- The upright pivot on which a drilling rig's outrigger swings out by hand, and which then carries the leg's load.
- It is held in two horizontal frame plates, each 25 mm thick and bored 50 mm, with outer faces 390 mm apart. The upper plate can take threads.
- Between them turns a boss with two bronze bushes, 50 mm in bore and 50 mm long, their centres 279 mm apart.
- The foot presses down with 28 kN, 642 mm from the pivot's axis.
- Both bushes are greased through one M10 × 1 nipple, reached from below.
- The pin must neither turn nor drop out, and it comes out upward for repair.
- Mud and water; 120 a year.

The foot's load tips the boss with 28 kN × 0.642 m = 18 kNm, which the bushes pass to the pin as 64 kN each. That bends the pin at about 170 MPa between bush and plate. 42CrMo4 carries this with a tough core, and its surface can be induction-hardened against grit.

The pin is turned and then ground 0.06 mm under 50 mm to run in the bushes. A groove under the flange lets the grinding wheel run out.

The flange, 96 mm across and 10 mm thick, rests on the upper plate and stops the pin falling. Two M10 screws keep it from turning.

A 9 mm bore rises 203 mm from the lower end, and a 4 mm cross hole opens at mid-length. Grease comes out between the bushes and reaches both.

The model, in OpenSCAD:

```openscad
// Pin 50x390, upright in its place on the rig's left side.
//
// The pivot's axis is at x = -1590, y = -345; the flange rests on the upper plate at z = 590 and the lower end is at z = 200.

$fn = 96;
eps = 0.1;

RUNNING = 0.06;
CLEAR = 11;  // clearance hole of an M10 screw
NOSE_TOP = 590;
SWIVEL_X = -1590;
SWIVEL_Y = 345;

NIPPLE = 10;
NIPPLE_DEPTH = 8;
RELIEF = 4;
OUTLET = 8;  // from a greaseway's floor to its cross hole

d = 50;
length = 390;
screw = 10;
screw_r = d / 2 + 13;
r = (d - RUNNING) / 2;
flange = screw_r + screw;
greaseway = length / 2 + OUTLET;  // lets the grease out in the middle, between the two bushes

module pin_body() {
    relief = [for (a = [270 : -7.5 : 90])
        [r + RELIEF / 2 * cos(a), RELIEF / 2 * (sin(a) - 1)]];  // runs out the grinding wheel
    rotate_extrude()
        polygon(concat(
            [[0, -length], [r - 1, -length], [r, 3 - length]],
            relief,
            [[flange, 0], [flange, screw - 1], [flange - 1, screw], [0, screw]]
        ));
}

module pin() {
    difference() {
        pin_body();

        for (x = [screw_r, -screw_r])
            translate([x, 0, -eps])
                cylinder(d = CLEAR, h = screw + 2 * eps);

        translate([0, 0, -length - eps]) {
            cylinder(d = NIPPLE, h = NIPPLE_DEPTH + eps);  // M10 x 1
            cylinder(d = NIPPLE - 1, h = greaseway + eps);
        }

        translate([0, 0, greaseway - OUTLET - length])
            rotate([90, 0, 0])
                cylinder(d = 4, h = d + 2, center = true);
    }
}

translate([SWIVEL_X, -SWIVEL_Y, NOSE_TOP])
    pin();
```
